A bronze strip is screwed under each edge of a sliding carriage and hooks beneath a lip on the way. This piece lies between strip and carriage and sets how freely the hook runs.

- From the strip's seat to its hook: 14.78 mm. Lip: 15.00 mm thick. Play wanted: 0.08 mm.
- On one straight line, from the middle: M10 screws at 0 and ±61 mm, 6 mm dowels at ±39 mm.
- Room: 150 mm long, 10 mm either side of that line; the carriage's corners are cut back near the outer end.
- Clamped hard by the screws, in grit and damp, and taken out when the hook has worn.
- 160 a year.

The thickness follows from the gap: 15.00 + 0.08 - 14.78 = 0.30 mm. Hard stainless strip, type 301, is rolled to an even thickness, does not squash under the screws and does not rust in the joint. When the hook wears, a thinner piece of the same outline closes the play again.

The outline is a plain slot shape, 139 mm long and 17 mm wide. The round ends stay clear of the carriage's cut corners, and the width supports the strip on both sides of its screws. The holes are 11 mm for the screws and 6.6 mm for the dowels. They are loose because the dowels locate the strip, and the shim only has to lie over them during assembly.

Laser cutting suits thin hard strip and needs no punch for 160 pieces.

CAD program (OpenSCAD, mm):

```openscad
// Shim.

$fn = 96;

// [thread size, clearance hole diameter]
METRIC = [[6, 6.6], [8, 9.0], [10, 11.0], [12, 13.5], [16, 17.5], [20, 22.0]];
DOWEL = 6;
STRIP_SCREW = 10;
STRIP_PITCH = 61;
STRIP_DOWEL_PITCH = 78;
SHIM_T = 0.3;
SHIM_W = 17;
STRIP_SCREW_X = [-STRIP_PITCH, 0, STRIP_PITCH];
STRIP_DOWEL_X = [-STRIP_DOWEL_PITCH / 2, STRIP_DOWEL_PITCH / 2];

module slot(pitch, width) {
    hull()
        for (x = [-pitch / 2, pitch / 2])
            translate([x, 0]) circle(d = width);
}

module shim() {
    linear_extrude(height = SHIM_T)
        difference() {
            slot(2 * STRIP_PITCH, SHIM_W);
            for (x = STRIP_SCREW_X)
                translate([x, 0]) circle(d = lookup(STRIP_SCREW, METRIC));
            for (x = STRIP_DOWEL_X)
                translate([x, 0]) circle(d = lookup(DOWEL, METRIC));
        }
}

shim();
```
